- Stiffens the thin plastic band of a robot's round front bumper. A push anywhere must move both guide rods and trip their switches, and must not just spread the band.
- Datum: the floor under the centre of the round front; forward is −y and up is +z.
- At this height the band's inside has a radius of 305.9 mm.
- The band's two mounting blocks have level seats at z 104, where 3.5 mm tapping screws go in at radius 294, at 59° and 66° to each side of straight ahead. The seats end at y −107.
- The bumper moves 10 mm rearward. It must then still clear a round brush deck of radius 211, whose centre comes forward to y −67.
- Push to trip: up to 50 N, at worst in the middle.
- Splashes from the floor.
- Yearly need: 200.

Pushed in the middle, the band acts as an arch whose feet want to spread. What counts is depth in the direction of the push, so I lay a flat plate level instead of standing a strip on edge. At the front there is room for 14.7 mm between the band and the deck. In 4 mm plate that is 13.5 times as stiff as the same strip set upright.

With 50 N in the middle and the blocks about 260 mm to each side, the bending stress is 25 × 260 / (4 × 14.7² / 6) = 45 MPa.

The outer edge, at radius 305.7, lies 0.2 mm inside the band and so backs it all along. The inner edge is a circle of radius 279, centred 12 mm further forward. The hoop therefore widens toward its ends, where the screws are, and clears the deck by 3 mm when the bumper is pushed in.

It is laser cut from stainless steel, with four 4 mm holes and no bends.

The model, in CadQuery:

```python
"""Bumper hoop. Backs the band and ties its blocks, so that a push anywhere moves the rods and doesn't spread the arch."""

import math

import cadquery as cq

BUMPER_R = 310
HOOP_Z, HOOP_T, HOOP_R, HOOP_INSIDE, HOOP_END = 104, 4, 305.7, (-12, 279), -107  # inside: centre y, radius
SIDES = (-1, 1)

HOOP_SPOTS = [
    (s * 294 * math.sin(math.radians(a)), -294 * math.cos(math.radians(a)))
    for s in SIDES
    for a in (59, 66)
]

front = cq.Workplane("XY", origin=(0, -BUMPER_R, HOOP_Z)).box(
    2 * BUMPER_R, BUMPER_R + HOOP_END - 0.2, HOOP_T, centered=(True, False, False)
)

result = (
    cq.Workplane("XY", origin=(0, 0, HOOP_Z))
    .circle(HOOP_R)
    .moveTo(0, HOOP_INSIDE[0])
    .circle(HOOP_INSIDE[1])
    .extrude(HOOP_T)
    .intersect(front)
    .copyWorkplane(cq.Workplane("XY", origin=(0, 0, HOOP_Z + HOOP_T)))
    .pushPoints(HOOP_SPOTS)
    .hole(4)
)
```
